A lid for the well between the uprights of a total station, under its swinging telescope. Datum: the land round the well, with x across the uprights, y along the telescope and z up.

- **Well:** 70 x 74 mm mouth; uprights 76.4 mm apart.
- **Seal:** a foam frame on the land, squeezed to 0.7 mm, pushing up with about 30 N.
- **Posts:** four, tops at z 0.7, tapped M3, at x ±19, y ±22.
- **Telescope:** sweeps a radius of 97.3 mm about an axis at z 101.
- **Level:** a round spirit level, 12 mm across, is seen through the lid at x 0, y 25. It hangs from the lid on three M2 screws on an 18 mm circle, the first toward +y, and is tilted by up to 1° to set it. An O-ring, 12 x 1.5 mm, between its flange and the lid keeps the rain out, as do nylon washers under the heads of all seven screws.
- Rain, sun, -20 to +50 °C; 1,500 a year.

The telescope leaves little height: its path comes down to z 3.7, and the lid starts at 0.7. A flat sheet 2 mm thick ends at 2.7 and leaves 1.0 mm.

Aluminium 5052 is stiff enough at that thickness to press the foam evenly, though the edges lie 18 to 19 mm outside the screws. It doesn't rust where the paint is scratched. A plastic lid of the same thickness would bow far more between screws and edge.

There are no bends, so laser cutting makes the whole piece without a tool. The outline, 75.2 x 80 mm, leaves 0.6 mm to each upright. The level's hole is 12.4 mm, which gives it 0.2 mm all round to tilt in. The screw holes are 3.4 and 2.2 mm. Tumbling takes off the burrs before painting.

The model, in CadQuery:

```python
"""Saddle cover. Here z = 0 is its underside, which lies 0.7 mm above the land."""

import cadquery as cq

GAP_LOW = 38.2
WAIST = 40
SADDLE_SCREWS, SADDLE_T = (38, 44), 2  # spacing in x and y
SADDLE_VIAL, SADDLE_VIAL_D = (0, 25), 12

result = (
    cq.Workplane("XY")
    .rect(2 * (GAP_LOW - 0.6), 2 * WAIST)
    .extrude(SADDLE_T)
    .edges("|Z")
    .fillet(3)
)

# The vial's window and its three screws
vial = cq.Workplane("XY", origin=(*SADDLE_VIAL, 0))
result = result.cut(vial.circle((SADDLE_VIAL_D + 0.4) / 2).extrude(SADDLE_T))
result = result.cut(vial.polarArray(9, 90, 360, 3).circle(2.2 / 2).extrude(SADDLE_T))

# The cover's own screws
result = result.cut(
    cq.Workplane("XY").rarray(*SADDLE_SCREWS, 2, 2).circle(3.4 / 2).extrude(SADDLE_T)
)
```
